A drag chain brings cables to a moving gantry bridge. Its last links need a guide under the bridge's end bracket, to hold them up, keep them from swinging sideways and pull them along with the bridge. Nothing else fastens this end of the chain. The chain is 20 mm wide and 18 mm high and runs along x. Bars 8 mm wide, with gaps of 12 mm, cross its underside here. Cables leave at the other end, so both ends must stay open.

Datum: the middle of the bracket's flat underside, 46 mm wide in y (±23) and reaching from x = -26 to 27. The chain's centre line runs at y = 3.5, 14 mm below that face. The bracket has two holes for 2.9 mm tapping screws, 8 mm deep, at x = ±5, y = -17. They can be reached only from below.

Chain and cables weigh under 10 N and move at 300 mm/s, indoors. Quantity: one a year.

The guide is a rectangular tunnel, 36 mm long, printed in PETG. Inside it is 27 x 22 mm, which leaves the chain 7 mm in width and 4 mm in height. Top, floor and rear wall are 3 mm thick, ample for 10 N.

The screws set the front wall. They stand beside the chain and must be driven from below, so this wall is 13 mm thick and has two 6.5 mm shafts for head and driver. These stop at the 3 mm top, where the heads bear. At least 1.7 mm of plastic stays round each shaft. A 9.5 mm screw then has 6.5 mm in the bracket's 8 mm hole.

Printed standing on one open end, the tunnel needs no support. A plain tunnel would only carry and guide the chain: when the bridge pulls away, the chain would slide out and its cables take the pull. So the floor has two slots for a 4.8 mm cable tie round one of the chain's cross-bars: at x = ±5, y = 3.5, each 2 mm long in x and 6 mm wide in y. The floor between them is 8 mm long, like the bar above it. The tie goes up through one slot, over the bar and down through the other, and its head closes under the floor.

CAD program (CadQuery, mm):

```python
"""Chain anchor."""

import cadquery as cq

ANCHOR_SCREWS = ((-5, -17), (5, -17))

anchor = (
    cq.Workplane("XY", origin=(-10, -23, -28))
    .box(36, 43, 28, centered=False)
    .cut(cq.Workplane("XY", origin=(-10, -10, -25)).box(36, 27, 22, centered=False))
)

floor = cq.Workplane("XY", origin=(0, 0, -28))
anchor = anchor.cut(floor.pushPoints(ANCHOR_SCREWS).circle(6.5 / 2).extrude(25))
anchor = anchor.cut(
    cq.Workplane("XY").pushPoints(ANCHOR_SCREWS).circle(3.1 / 2).extrude(-3)
)

# slots for a cable tie round one of the chain's cross-bars
slots = (
    cq.Workplane("XY", origin=(0, 0, -28))
    .pushPoints([(-5, 3.5), (5, 3.5)])
    .rect(2, 6)
    .extrude(3)
)

result = anchor.cut(slots)
```
